At a robot's elbow, the forearm tube has to be joined to the cast elbow housing so that it can be taken off again; 300 joints a year. From the housing's end face, its socket is 94 in bore and 36 deep, with sixteen radial M5 screws 7 mm in, the first at 11.25 degrees, and a hole for a 4 mm dowel in its floor at radius 43, at 90 degrees. The aluminium tube is 110 across, with its end bored to 103 for 42 mm; the joint carries about 670 N m of bending, and three cables, together under 12 mm across, run through the middle.

One side must come apart and the other needn't, so the piece is a spigot for the housing and a bonded plug for the tube. I turn both in one setting from 6061-T6, so that they share an axis.

The housing spigot is 93.96 across and fills the 36 mm socket. Its bore is 58, leaving an 18 mm wall for the M5 threads, and the dowel allows only one position.

The tube side is 102.8 across and 40 long, with 0.1 mm of glue all round. Bending shears the glue by 670000 / (π x 51.5² x 40) = 2 MPa, low for structural epoxy. Two 5 mm cross pins at right angles hold the tube in line while the glue cures and back it up.

The plug's wall thins to 4 mm, and the bore opens to it in a cone, so stiffness doesn't change abruptly. A 4 mm collar, 110 across, sits between housing and tube, flush with the tube.

The model, in build123d:

```python
"""Forearm root."""

import math
from functools import cache
from typing import NamedTuple
from build123d import *

class Sizes:
    """A named list of sizes."""

    def __init__(self, **sizes):
        self.__dict__.update(sizes)


PITCH = {3: 0.5, 4: 0.7, 5: 0.8, 6: 1, 8: 1.25, 10: 1.5, 12: 1.75, 14: 2, 16: 2}
TAP_DRILL = {3: 2.5, 4: 3.3, 5: 4.2, 6: 5, 8: 6.8, 10: 8.5, 12: 10.2, 14: 12, 16: 14}
SLIP = 0.04
REAMED_SLIP = 0.03
TUBE_BOND = 0.2
EDGE = 0.5  # lead-in chamfer
GAP = 1  # between two links
SMALL = Sizes(name="small", wall=14, recess=0, turns=5, stack=32, shield=8, brake=16, bearing=(30, 42, 7), seal=(40, 4), tail_bearing=(15, 21, 4),
              shaft_end=28, shaft_bore=19, nose=12, cam_hub=8.5, clip=(26.6, 1.5), rotor_bore=34, tube=(16, 11), tube_front=27, hub_neck=19.5,
              brake_d=58, brake_pcd=50, brake_screw=(3, 16, 6), disc_d=44, ring_d=33, lead=(32, 3.5), spacer=12,
              board_d=76, board_hole=16, stud=(29, 5.5), nut_socket=9, phases=(4.6, 2.15), plug=(5, 15, 14), bus=(28, 35), arch=(15, 3.5), bridges=16.5, wire=3.5)
LARGE = Sizes(name="large", wall=16, recess=8, turns=7, stack=40, shield=9, brake=19, bearing=(40, 52, 7), seal=(52, 5), tail_bearing=(25, 32, 4),
              shaft_end=38, shaft_bore=30, nose=18, cam_hub=13.5, clip=(36, 1.75), rotor_bore=46, tube=(28, 20), tube_front=42, hub_neck=32,
              brake_d=84, brake_pcd=74, brake_screw=(4, 20, 6.5), disc_d=64, ring_d=43, lead=(46.5, 6.5), spacer=15,
              board_d=104, board_hole=30, stud=(32, 7), nut_socket=11, phases=(8.2, 4.4), plug=(8.4, 24, 18), bus=(40, 22), arch=(18, 0), bridges=25, wire=7)
SPACER = 12
BOARD_T = 1.6
for m in (SMALL, LARGE):
    m.z_wall = -m.wall
    m.z_collar = m.z_wall - 1 - m.turns
    m.z_stack = m.z_collar + m.recess
    m.z_stack_end = m.z_stack - m.stack
    m.z_shield = m.z_stack_end - m.turns - 1
    m.z_brake = m.z_shield - m.shield
    m.z_back = m.z_brake - m.brake
    m.z_hub = m.z_back + 3
    m.z_board = m.z_back - 2 - m.spacer
    m.z_bracket = m.z_board - BOARD_T - SPACER
J25 = Sizes(name="25", size="25", motor=SMALL, ratio=100, d=85, race=60, bearing_w=16, case_l=24, case_bore=68, spline_w=10, cup=62, boss=(40, 20, 5),
            flange=(105, 8), hub_flange=(42, 3, 1.5), stator=(70, 63, 48), adapter=(94, 17, 22), dowel=5, flange_dowel=4, link_dowel=4, wide=False, rows=(0,),
            stack_screws=(4, 50, 8, 75), stack_sunk=7, cup_screws=(6, 16, 8, 30), flange_screws=(4, 16, 12, 96), output_screws=(6, 16, 8, 47),
            shield_screws=(3, 14, 4, 78), radial=(5, 16, 8, 7), lead_d=2.4, brake="Small")
J40 = Sizes(name="40", size="40", motor=LARGE, ratio=120, d=135, race=118, bearing_w=24, case_l=34, case_bore=108, spline_w=17, cup=100, boss=(64, 32, 7),
            flange=(158, 12), hub_flange=(68, 5, 2.5), stator=(115, 105, 76), adapter=(138, 20, 36), dowel=8, flange_dowel=6, link_dowel=5, wide=True, rows=(0,),
            stack_screws=(6, 25, 12, 120), stack_sunk=6.5, cup_screws=(10, 25, 8, 50), flange_screws=(6, 40, 12, 147), output_screws=(8, 20, 10, 86),
            shield_screws=(4, 16, 4, 125), motor_screws=(5, 80, 4, 125), holding_screw=(4, 25), radial=(6, 16, 12, 9), lead_d=4.4, brake="Medium")
J50 = Sizes(name="50", size="50", motor=LARGE, ratio=160, d=170, race=120, bearing_w=28, case_l=40, case_bore=135, spline_w=22, cup=126, boss=(80, 40, 8),
            flange=(193, 12), hub_flange=(82, 5, 2), stator=(150, 138, 96), adapter=(158, 20, 44), dowel=10, flange_dowel=6, link_dowel=5, wide=False, rows=(0,),
            stack_screws=(8, 70, 12, 150), stack_sunk=13, cup_screws=(14, 30, 8, 60), flange_screws=(6, 25, 16, 182), output_screws=(10, 25, 10, 98),
            shield_screws=(4, 16, 6, 160), motor_screws=(5, 80, 6, 160), radial=(6, 16, 16, 9), lead_d=5.4, brake="Large")
J40B = Sizes(**vars(J40) | dict(name="40B", race=141, bearing_w=34, rows=(8, -8), flange=(176, 12), flange_screws=(6, 50, 16, 165), output_screws=(8, 30, 12, 116),
                                holding_screw=(4, 35)))
for j in (J25, J40, J40B, J50):
    j.z_case = -1 - j.bearing_w
    j.z_seat = j.z_case - j.flange[1]
    j.z_spline = j.z_case - j.case_l
    j.z_motor = j.z_spline - j.spline_w
    j.z_boss = j.z_case - j.boss[2]
    j.z_face = GAP + j.adapter[1]
    j.z_stack_heads = j.z_motor + j.stack_sunk if j.wide else -1 - j.stack_sunk
    j.z_flange_heads = -1.5 - j.flange_screws[0] if j.wide else j.z_case
    j.pilot = j.race + 15 if j.wide else j.case_bore
NOSE = Sizes(r=54, bore=J25.adapter[0], deep=36, way=76, screws=(5, 16, 16, 7))  # the elbow's socket for the forearm
FORE_TUBE = (110, 4)
FORE_BORE = 103
CROSS_PIN = (5, 10, 20)  # two spring pins clock each bonded joint and back up its glue: diameter, length, and a length that this joint doesn't use
END_COLLAR, END_SPIGOT = 4, 40


class Holes(NamedTuple):
    """A pattern of like holes. Each place is the middle of a mouth, and the hole runs along its -z."""
    name: str
    places: list
    d: float
    depth: float
    tap: float = 0
    pitch: float = 0
    tap_depth: float = 0
    counterbore: tuple = ()
    countersink: float = 0
    ream: float = 0


UP, DOWN = Location(), Rot(180, 0, 0)


def circle(pcd, count, z, facing=UP, start=0.0):
    return [Rot(0, 0, start + 360 * k / count) * Pos(pcd / 2, 0, z) * facing for k in range(count)]


def radial(d, count, z):
    return circle(d, count, z, Rot(0, 90, 0), 180 / count)


def tapped(name, places, m, length):
    deep = math.ceil(length + 1.5 * PITCH[m] + 0.1)
    return Holes(name, places, TAP_DRILL[m], deep + math.ceil(2 * PITCH[m]), m, PITCH[m], deep)


def reamed(name, places, d, depth, slip=False):
    return Holes(name, places, d - 0.2, depth, ream=d + REAMED_SLIP * slip)


def pin_holes(d, z, angles, depth):
    """For cross pins, from the outside of a round piece."""
    return Holes("cross pins", [Rot(0, 0, angle) * Pos(d / 2, 0, z) * Rot(0, 90, 0) for angle in angles], CROSS_PIN[0], depth)


def hole_shape(h):
    r = (h.ream or h.d) / 2
    point = [(r, -h.depth), (0, -h.depth - r * math.tan(math.radians(31)))]
    if h.tap:
        mouth = [(h.tap / 2, 0), (h.tap / 2, -h.tap_depth), (r, -h.tap_depth)]
    elif h.counterbore:
        mouth = [(h.counterbore[0] / 2, 0), (h.counterbore[0] / 2, -h.counterbore[1]), (r, -h.counterbore[1])]
    elif h.countersink:
        mouth = [(h.countersink / 2, 0), (r, r - h.countersink / 2)]
    else:
        mouth = [(r, 0)]
    return Solid.revolve(Face(Wire.make_polygon([(x, 0, z) for x, z in [(0, 0), *mouth, *point]])), 360, Axis.Z).rotate(Axis.Z, 35)


def drill(*patterns):
    """Cuts hole patterns into the part that is being built."""
    for h in patterns:
        with Locations(*h.places):
            add(hole_shape(h), mode=Mode.SUBTRACT)


def half_section(*corners):
    """The half section of a round piece from its corners: (diameter, z), with a chamfer as a third number or a radius as a fourth."""
    with BuildSketch() as section:
        outline = [(c[0] / 2, c[1]) for c in corners]
        Polygon(*outline, align=None)
        for c, at in zip(corners, outline):
            if len(c) > 2:
                corner = section.vertices().sort_by_distance(at)[0]
                chamfer(corner, c[2]) if c[2] else fillet(corner, c[3])
    return Plane.XZ * section.sketch


def turned(section, *patterns):
    with BuildPart() as piece:
        revolve(section, Axis.Z)
        drill(*patterns)
    return piece.part


def link_dowel(j, z, facing=UP):
    """Between a spigot's end and its socket's floor: a link goes on in one position only."""
    return circle(j.adapter[0] - 4 - j.link_dowel, 1, z, facing, 90)


ROOT_PINS = (0, 90)


def tube_end_section(deep):
    """z = 0 is the housing's end face: the spigot goes into the housing along -z, and the plug is bonded into the tube along +z"""
    d = FORE_TUBE[0]
    spigot, glued, far = J25.adapter[0] - SLIP, FORE_BORE - TUBE_BOND, END_COLLAR + END_SPIGOT
    return half_section((58, -deep, 2), (spigot, -deep, 1), (spigot, 0), (d, 0, EDGE), (d, END_COLLAR), (glued, END_COLLAR), (glued, far, 1),
                        (glued - 8, far), (glued - 8, END_COLLAR + 12), (58, 0))


def tube_end_holes(deep, screws, pins):
    return [tapped("radial screws", radial(J25.adapter[0] - SLIP, screws[2], -screws[3]), screws[0], 11),
            reamed("link dowel", link_dowel(J25, -deep, DOWN), J25.link_dowel, J25.link_dowel + 1), pin_holes(FORE_BORE - TUBE_BOND, END_COLLAR + END_SPIGOT / 2, pins, 5)]


def forearm_root_holes():
    return tube_end_holes(NOSE.deep, NOSE.screws, ROOT_PINS)


@cache
def make_forearm_root():
    return turned(tube_end_section(NOSE.deep), *forearm_root_holes())


result = make_forearm_root()
```
